- Design the arm that holds the nose of the right-hand drum of a floating robot. 120 a year.
- Datum: floor, midway between the drums; x aft, y right, z up.
- Hull: a flange with its underside at z = 136, above a wall at y = 60. It has 5.5 mm holes at x = −90 and −56, and for 4 mm dowels a reamed hole at x = −80 and a slot at x = −66, all at y = 69.
- Drum axis: y = 120, z = 65. Its fixed pin has a shoulder at x = −229, then a 14 mm shank with flats 12 mm apart, to x = −239.5. An M6 screw with a 17 × 3 mm washer holds it.
- The drum must come out downwards with the arm in place.
- A fairing slides over the arm's end and needs two M3 threads there.
- Load: the whole robot on this nose, 80 N. Dirty water.

The bar under the flange and the drum's axis define one slanted plane. An arm that lies in it bends only once, so it can be milled from flat 6061 plate.

The bar is 14 mm wide and 16 mm high, and clears the hull's wall by 0.5 mm. On top it has two M5 threads and two dowel holes. From the front screw to the eye, 80 N × 145 mm = 11.6 N m; across the screw hole 384 mm³ remain, which gives 30 MPa.

The leg is 12 mm thick and widens to 30 mm at an open fork. Its slot, 12.1 mm wide, holds the pin by its flats against turning, and opens away from the hull so the drum drops out. The washer lies in a 1 mm recess and locks the pin until the screw is backed off by 1 mm, which is one turn; support the drum before loosening it.

The prongs' ends have the M3 threads for the fairing. The arm is tumbled and anodised.

CAD program (CadQuery, mm):

```python
"""Front right arm.

The origin is the brief's x = 0, y = 67.5, z = 128, in the middle of the bar's section.
x runs forward along the bar, y slants down and out to the drum's axis, z slants down and in to the hull.
"""

import math
import cadquery as cq

COARSE = {3: 0.5, 5: 0.8}
PRESS = 0.02
DRUM_Y, DRUM_Z = 120, 65
HEX_PLAY = 0.1
PIN_SHANK_D, PIN_FLATS = 14, 12  # the fork holds the nose pin by its flats while its screw is turned
ARM_Y, ARM_Z, ARM_W, ARM_H, ARM_PLATE = 67.5, 128, 14, 16, 20  # 0.5 clear of the hull's wall
EYE_IN, EYE_OUT, EYE_AF = 229, 241, 30  # the eye is an open fork, out of which the drum drops
FORK_TIP, FORK_SCREW, FORK_RECESS = 12, 11.8, 1
FORK_WASHER_D = 17  # DIN 7349; it lies in a recess, and so locks the drum in its fork
EYE_X = (EYE_IN + EYE_OUT) / 2
ARM_DROP = math.hypot(DRUM_Y - ARM_Y, ARM_Z - DRUM_Z)
ARM_BEND_OUT, ARM_BEND_IN = 34, 20
FOOT_X = 73  # middle of the front foot
FOOT_Y, FOOT_L, FOOT_SCREW, FOOT_DOWEL = 69, 46, 17, 7
DOWEL_D = 4

# the brief's y and z directions, seen from the arm
RIGHT = cq.Vector(0, DRUM_Y - ARM_Y, DRUM_Z - ARM_Z).normalized()
UP = RIGHT.cross(cq.Vector(1, 0, 0))

start, half, eye, run_out = FOOT_X - FOOT_L / 2, ARM_PLATE / 2, EYE_AF / 2, 22

arm = (
    cq.Workplane("XY")
    .moveTo(start, -half)
    .lineTo(EYE_OUT - ARM_BEND_OUT, -half)
    .tangentArcPoint((EYE_OUT, ARM_BEND_OUT - half), relative=False)
    .lineTo(EYE_OUT, 2 * ARM_DROP)
    .lineTo(EYE_IN, 2 * ARM_DROP)
    .lineTo(EYE_IN, half + ARM_BEND_IN)
    .tangentArcPoint((EYE_IN - ARM_BEND_IN, half), relative=False)
    .lineTo(start, half)
    .close()
    .extrude(EYE_AF, both=True)
)

edge = [(-half, half), (half + ARM_BEND_IN, half), (ARM_DROP - FORK_TIP, eye), (ARM_DROP + FORK_TIP, eye)]
end_view = (
    cq.Workplane("YZ")
    .polyline([(y, -z) for y, z in edge] + edge[::-1])
    .close()
    .extrude(EYE_OUT + 1)
)
arm = arm.intersect(end_view)

# the bar's upright and level faces run out into the bend
far = EYE_IN - 1
for normal, size in ((-UP, ARM_W), (-RIGHT, ARM_H)):
    bar = (
        cq.Workplane(cq.Plane((0, 0, 0), (1, 0, 0), normal))
        .moveTo(0, -size / 2)
        .lineTo(2 * far, -size / 2)
        .lineTo(2 * far, far)
        .lineTo(far, far)
        .lineTo(far, size / 2 + run_out)
        .tangentArcPoint((far - run_out, size / 2), relative=False)
        .lineTo(0, size / 2)
        .close()
        .extrude(EYE_OUT, both=True)
    )
    arm = arm.intersect(bar)

# width, depth past the axis and corner radius, for the flats of the pin
width, reach, corner = PIN_FLATS + HEX_PLAY, (PIN_SHANK_D + HEX_PLAY) / 2, 3.2
slot = (
    cq.Workplane("XY")
    .box(EYE_OUT - EYE_IN, EYE_AF, width, centered=(True, False, True))
    .edges("|X")
    .fillet(corner)
    .translate((EYE_X, ARM_DROP - reach, 0))
)
recess = (
    cq.Workplane("YZ", origin=(EYE_OUT, ARM_DROP, 0))
    .circle((FORK_WASHER_D + HEX_PLAY) / 2)
    .extrude(-FORK_RECESS)
)
arm = arm.cut(slot).cut(recess)

# tapped holes and dowel holes in the foot
foot = cq.Plane(cq.Vector(FOOT_X, 0, 0) + RIGHT * (FOOT_Y - ARM_Y) + UP * (ARM_H / 2), (1, 0, 0), UP)
arm = (
    arm.copyWorkplane(cq.Workplane(foot))
    .pushPoints([(-FOOT_SCREW, 0), (FOOT_SCREW, 0)])
    .cboreHole(5 - COARSE[5], 5, 10.5, 10.5 + 1.6 * COARSE[5])
    .pushPoints([(-FOOT_DOWEL, 0), (FOOT_DOWEL, 0)])
    .hole(DOWEL_D - PRESS, 7)
)

# tapped holes in the fork's tips
tips = cq.Plane((EYE_X, ARM_DROP + FORK_TIP, 0), (0, 0, 1), (0, 1, 0))
arm = (
    arm.copyWorkplane(cq.Workplane(tips))
    .pushPoints([(-FORK_SCREW, 0), (FORK_SCREW, 0)])
    .cboreHole(3 - COARSE[3], 3, 8, 8 + 1.6 * COARSE[3])
)

result = arm
```
